This part closes a tilting camera case from behind and keeps the camera module from sliding back from its window. With the lens axis as centre, the case's open rear measures 17.4 × 11.6 mm with 1.8 mm corners and 1.1 mm walls, and lies 3.4 mm behind the tilt axis; bosses for 1.2 mm screws stand at (6.5, 3.4) and (−6.5, −3.4), measured to the right and upward as seen from the front, the 8.4 mm square module ends 4.7 mm ahead of that opening, and its flat cable, 12.5 mm wide at the plug end, leaves straight back. Nothing may pass beyond 7.3 mm from the tilt axis, because the camera swings 90° past a fixed wall; 200,000 are needed a year.

The swing limits the thickness. A 1.1 mm plate with its edges sloped by 10° keeps its rear corners 7.2 mm from the tilt axis, inside the limit.

From the plate two ribs, 7 mm long and 1 mm thick, reach forward at 2.6 mm above and below the lens axis. As drawn they end 0.03 mm short of the module. Mouldings and module scatter by more than that, about 0.1 mm either way, so some modules will keep up to 0.13 mm of play, and others will press on the ribs by up to 0.07 mm, which the plate takes up by bowing between its screws at some 10 N, as the ribs stiffen its middle. So the ribs don't yet keep every module forward. They must become 0.5 mm shorter, and a strip of soft foam tape, 0.8 mm thick, must go on the module's back where each rib meets it. The gap is then 0.43 to 0.63 mm, and the foam is always squeezed, by 0.17 to 0.37 mm. Two low tabs fit just inside the case's upper and lower walls and place the plate in height before the screws go in; sideways only the screws place it, to within 0.08 mm.

A slot of 13 × 1.2 mm lets the cable's wide end through. The screw holes are 1.35 mm. I mould it in ABS; all of these features draw straight off the plate, so two mould halves are enough.

CAD program (OpenSCAD, mm):

```openscad
// Camera back. Its origin is where the lens axis crosses the tilt axis; the lens looks toward -y, and z is up.

$fn = 96;

FINE_DRAFT = 0.6;
WALL = 1.1;
RIB = 1;
SMALL_CLEAR = 1.35;
CAM_W = 17.4;
CAM_H = 11.6;
CAM_FRONT = 8;
CAM_BACK = 3.4;
CAM_CORNER = 1.8;
CAM_LID = 1.1;
CAM_RECESS = 0.6;
CAM_MODULE_L = 5;
CAM_SCREWS = [[6.5, 3.4], [-6.5, -3.4]];

module_back = CAM_FRONT - CAM_RECESS - WALL - CAM_MODULE_L;
eps = 0.1;

// The lid narrows toward its outer face.
module lid(taper = 10) {
    hull()
        for (x = [-1, 1], y = [-1, 1])
            translate([x * (CAM_W / 2 - CAM_CORNER), y * (CAM_H / 2 - CAM_CORNER), -CAM_BACK - CAM_LID])
                cylinder(h = CAM_LID, r1 = CAM_CORNER - CAM_LID * tan(taper), r2 = CAM_CORNER);
}

// A rib that stands on the lid and narrows to width x RIB at its tip.
module rib(width) {
    high = module_back - 0.03 + CAM_BACK + eps;
    grow = 2 * high * tan(FINE_DRAFT);
    translate([0, 0, -CAM_BACK - eps])
        linear_extrude(height = high, scale = [width / (width + grow), RIB / (RIB + grow)])
            square([width + grow, RIB + grow], center = true);
}

module back() {
    difference() {
        union() {
            lid();

            // these hold the module forward
            for (y = [-2.6, 2.6])
                translate([0, y, 0])
                    rib(7);

            for (s = [1, -1])
                translate([0, s * (CAM_H / 2 - WALL - 0.1 - RIB / 2), -CAM_BACK + (1 - eps) / 2])
                    cube([6, RIB, 1 + eps], center = true);
        }

        // passes the 12.5 wide end of the flat cable
        translate([-6.5, -0.6, -CAM_BACK - 2])
            cube([13, 1.2, 2 + eps]);

        for (p = CAM_SCREWS)
            translate([p[0], p[1], -CAM_BACK - 2])
                cylinder(h = 2 + eps, d = SMALL_CLEAR);
    }
}

rotate([90, 0, 0])
    back();
```
